The sloping control panel of a laboratory hotplate needs a coloured, wipeable face round its controls. Measure from the point midway between the two knobs, with up the slope positive.

- The panel is flat for 112 mm across and from +36 to -36 mm. Its lower edge also bows outwards by 7 mm between x = -38 and +38, because the body's front is curved.
- Potentiometer nuts, 11.6 mm across corners, sit on the bare panel at x = ±33. Knob skirts 23.5 mm across cover them.
- Light pipes 3.1 mm thick with 3.6 mm heads pass through at +4 and +16 on the centre line. Their heads rest on this part.
- It meets splashes and 70% ethanol.
- 20,000 a year.

This is a flat face with no load, so I cut it from adhesive polyester film, 0.25 mm thick, which stands ethanol. A steel-rule die makes the outline and all four holes in one stroke.

It is 106 mm wide and runs from +28 to -33 mm, with the same 7 mm bow as the panel's edge. That leaves about 3 mm of bare panel at the sides and below, so a slightly crooked film doesn't hang over the rounded edge and peel. The corners have a 4 mm radius for the same reason.

The 14 mm holes clear the nuts, which then clamp on metal and not on film, and the knob skirts hide them. The 3.2 mm holes are smaller than the light pipes' heads, so no cut edge shows there.

CAD program (build123d, mm):

```python
"""Overlay."""

from build123d import *

BOW, BOW_X, BOW_BLEND = 6, 38, 30
KNOB_X = 33
LAMP_V = (4, 16)
PIPE_D = 3
OVERLAY_W, OVERLAY_TOP, OVERLAY_FOOT, OVERLAY_T = 106, 28, -33, 0.25
OVERLAY_HOLES = [(14, [(-KNOB_X, 0), (KNOB_X, 0)]), (PIPE_D + 0.2, [(0, v) for v in LAMP_V])]


def bowed(width, straight, front, rise):
    """An outline from y = straight to y = front, where it follows the housing's bowed nose."""
    x, out = BOW_X - 2, 1 if front > straight else -1
    with BuildSketch(mode=Mode.PRIVATE) as outline:
        with BuildLine():
            Polyline((x, front), (width / 2, front), (width / 2, straight), (-width / 2, straight), (-width / 2, front), (-x, front))
            ThreePointArc((-x, front), (0, front + out * rise), (x, front))
        make_face()
        fillet([v for v in outline.vertices() if abs(v.X) > x + 1], 4)
        fillet([v for v in outline.vertices() if abs(abs(v.X) - x) < 0.1], BOW_BLEND)
    return outline.sketch


with BuildPart() as overlay:
    with BuildSketch():
        add(bowed(OVERLAY_W, OVERLAY_TOP, OVERLAY_FOOT, BOW + 1))
        for d, places in OVERLAY_HOLES:
            with Locations(*places):
                Circle(d / 2, mode=Mode.SUBTRACT)
    extrude(amount=OVERLAY_T, dir=(0, 0, 1))

result = overlay.part
```
